Three a year are needed of the crank that turns a small robot's front wheels. It sits on a torque limiter with a 25 mm pilot, 8 mm long, and four M3 threads on a 32 mm circle, the first one 34° from the crank's centre line; 73 mm from the axis it carries the M6 thread of a pin for the steering link. Two fixed, hardened 6 mm dowels stand 29 mm from the axis, 56.6° to either side of the crank's straight-ahead line, and must stop it at 30° each way; the limiter slips at 5 N m, but a knock on a wheel can drive the crank harder against a dowel.

The stops settle both width and material. At 30° a dowel stands 26.6° off the crank's centre line, so its axis is 29 × sin 26.6° = 13 mm to the side. Less its 3 mm radius, the flank has to be 10 mm out, which makes the arm 20 mm wide. The dowel strikes 25.9 mm from the axis. There the limiter's 5 N m presses with 193 N, and a knock with more, so I use C45 steel, milled from flat bar and blackened.

The boss is 42 mm across, which leaves 3.3 mm outside the screw holes. An 8 mm fillet leads from boss to arm and ends 22.7 mm from the axis, so the dowel always meets a straight flank.

Thickness is 8 mm, the length of the pilot, and it gives the link's pin eight turns of M6 thread. The bore has a small lead-in on the limiter's side.

The model, in OpenSCAD:

```openscad
// Steering crank.

$fn = 96;
eps = 0.01;

CLEAR_3 = 3.4;
PLATE_T = 8;  // as long as the limiter's pilot
ACKERMANN = 11;
DRAG_R = 73;
CRANK_W = 20;
CRANK_BOSS_D = 42;
LIMITER_PILOT_D = 25;
LIMITER_PCD = 32;

// A hole up from z = 0, with its lead-in.
module hole(d, depth, lead = 0) {
    rotate_extrude()
        polygon([
            [0, -eps],
            [d / 2 + lead + eps, -eps],
            [d / 2, lead],
            [d / 2, depth + eps],
            [0, depth + eps]
        ]);
}

module ring(pcd, count, start = 45) {
    for (k = [0 : count - 1])
        rotate(start + 360 * k / count)
            translate([pcd / 2, 0])
                children();
}

module outline() {
    difference() {
        offset(r = -8) offset(delta = 8)
            union() {
                circle(d = CRANK_BOSS_D);
                hull() {
                    circle(d = CRANK_W);
                    translate([DRAG_R, 0]) circle(d = CRANK_W);
                }
            }
        translate([DRAG_R, 0]) circle(d = 6);
        rotate(-ACKERMANN)
            ring(LIMITER_PCD, 4)
                circle(d = CLEAR_3);
    }
}

module crank() {
    difference() {
        linear_extrude(height = PLATE_T) outline();
        hole(LIMITER_PILOT_D, PLATE_T, 0.3);
    }
}

crank();
```
